Design the wall that closes the back of a pump casing and carries the stationary half of the shaft seal. Datum 0 is the front face of the iron adapter behind it; positive is towards the impeller.

- Adapter: 185.94 mm spigot, 5 long; flat face outside it; 164 mm opening inside. Two M6 screws on 198 mm, at 45° and 225°, reach 7 mm in.
- Casing: 218 mm recess from 0 to 8, then a 210 H7 bore from 12 onwards. The joint between them must hold pressure.
- Impeller: hub 46 mm from 1, rear shroud at 28.
- Seal: running face at −28; seat cup for a 50.8 mm bore, 11 mm deep; rotating head up to 51.4 mm across, on a 34.92 mm sleeve.
- Room behind ends at −46.

It sees 12 bar, 18 at test, and mild chemicals to 100 °C. Air must not stay at the seal. Yearly need: 1,500.

At 12 bar the 210 mm circle is pushed back with 41.6 kN, so the flange bears directly on the adapter's face. It is 7.8 mm thick in an 8 mm recess, which lets casing and adapter close metal to metal.

I choose a 316 investment casting. The wall is 8 mm, and eight 6 mm ribs behind it carry the bending. I estimate 105 MPa at a rib's edge, to be proved at 18 bar.

The pilot, O-ring groove, spigot recess and seat bore are turned concentric, as they centre the casing and the seal. A 3.5 mm cord in a 2.7 mm gland is squeezed 23%.

The seal chamber widens from 58 to 72 mm towards the impeller, so air runs out along its sloping roof. Behind the seat, a 4 mm wall with a 39 mm hole backs the cup and clears the sleeve.

The model, in FreeCAD:

```python
"""Seal housing."""

from math import cos, radians, sin, tan
import FreeCAD as App
import Part
from FreeCAD import Vector

CASING_BORE, REGISTER_D, REGISTER_L = 210, 218, 8
HOUSING_FRONT, HOUSING_BACK, HOUSING_WALL, HOUSING_RIM_BORE = 25, -43, 8, 182
HOUSING_RIBS, RIB_T = 8, 6
HOUSING_PCD, HOUSING_TAP = 198, (6, 1, 9, 11)  # two screws keep it on the adapter while the casing is off
GROOVE_X, GROOVE_W, GLAND = 14, 4.8, 2.7  # for 3.5 mm cord
SEAL_X, SEAT_D, SEAT_L, THROAT_D = -28, 50.8, 11, 39
SPIGOT_D, SPIGOT_L = 186, 5  # centres the seal housing
SLIP = 0.03


def polar(r, angle):
    return r * cos(radians(angle)), r * sin(radians(angle))


def opposite(pcd, angle):
    return [polar(pcd / 2, angle), polar(pcd / 2, angle + 180)]


def outline(points):
    """A face from corners (u, v) or (u, v, radius)."""
    vectors = [Vector(p[0], p[1], 0) for p in points]
    corners = []
    for i, p in enumerate(points):
        corner = vectors[i]
        if len(p) == 2:
            corners.append([corner])
            continue
        radius = p[2]
        before = (vectors[i - 1] - corner).normalize()
        after = (vectors[(i + 1) % len(vectors)] - corner).normalize()
        inward = (before + after).normalize()
        half = before.getAngle(after) / 2
        reach = radius / tan(half)
        middle = corner + inward * (radius / sin(half) - radius)
        corners.append([corner + before * reach, middle, corner + after * reach])

    edges = []
    for i, corner in enumerate(corners):
        edges.append(Part.LineSegment(corners[i - 1][-1], corner[0]).toShape())
        if len(corner) == 3:
            edges.append(Part.Arc(*corner).toShape())
    return Part.Face(Part.Wire(edges))


def turned(points):
    """A solid of revolution about X from corners (x, r) or (x, r, radius)."""
    return outline(points).revolve(Vector(0, 0, 0), Vector(1, 0, 0), 360)


def groove(x, width, r, root):
    """Four corners of a section that runs toward +X."""
    return [(x, r), (x, root), (x + width, root), (x + width, r)]


def tap_drill(d, pitch):
    return round(d - pitch, 1)


def tapped_hole(d, pitch, thread_depth, drilled_depth):
    """A blind hole along +X, with the point of a 140 degree drill."""
    r = tap_drill(d, pitch) / 2
    return turned([(0, 0), (0, d / 2), (thread_depth, d / 2), (thread_depth, r), (drilled_depth, r), (drilled_depth + r * tan(radians(20)), 0)])


HOUSING_R, HOUSING_FLANGE_R, HOUSING_FLANGE_T = CASING_BORE / 2 - SLIP, REGISTER_D / 2 - 0.25, REGISTER_L - 0.2
HOUSING_RECESS = [(0, SPIGOT_D / 2 + 0.8), (0.8, SPIGOT_D / 2), (SPIGOT_L + 0.5, SPIGOT_D / 2), (SPIGOT_L + 0.5, HOUSING_RIM_BORE / 2)]
HOUSING_RIM = [(0, HOUSING_FLANGE_R - 0.5), (0.5, HOUSING_FLANGE_R), (HOUSING_FLANGE_T, HOUSING_FLANGE_R), (HOUSING_FLANGE_T, HOUSING_R),
               *groove(GROOVE_X, GROOVE_W, HOUSING_R, CASING_BORE / 2 - GLAND), (HOUSING_FRONT - 1, HOUSING_R), (HOUSING_FRONT, HOUSING_R - 1)]
HOUSING_DISH = [(HOUSING_BACK, 33, 2), (SEAL_X, 36), (HOUSING_FRONT - HOUSING_WALL, 42, 4), (HOUSING_FRONT - HOUSING_WALL, HOUSING_RIM_BORE / 2, 4)]
HOUSING_SCREWS = opposite(HOUSING_PCD, 45)
SEAL_CHAMBER = [(HOUSING_FRONT, 36, 3), (SEAL_X - 1, 29, 1)]
SEAT_BORE = [(SEAL_X - 1, SEAT_D / 2 + 0.6), (SEAL_X - 2.5, SEAT_D / 2), (SEAL_X - SEAT_L, SEAT_D / 2), (SEAL_X - SEAT_L, THROAT_D / 2), (HOUSING_BACK, THROAT_D / 2)]


def housing_ribs():
    edge, root, rim = SPIGOT_L + 2, HOUSING_FRONT - 3, HOUSING_RIM_BORE / 2 + 1
    face = outline([(-22, 35), (edge, 76, 30), (edge, rim), (root, rim), (root, 39)])
    rib = face.translated(Vector(0, 0, -RIB_T / 2)).extrude(Vector(0, 0, RIB_T))
    return [rib.rotated(Vector(0, 0, 0), Vector(1, 0, 0), k * 360 / HOUSING_RIBS) for k in range(HOUSING_RIBS)]


housing = turned([*HOUSING_DISH, *HOUSING_RECESS[::-1], *HOUSING_RIM, *SEAL_CHAMBER, *SEAT_BORE])
housing = housing.fuse(housing_ribs()).removeSplitter()
housing = housing.cut([tapped_hole(*HOUSING_TAP).translated(Vector(0, y, z)) for y, z in HOUSING_SCREWS])

result = housing
Part.show(result)
```
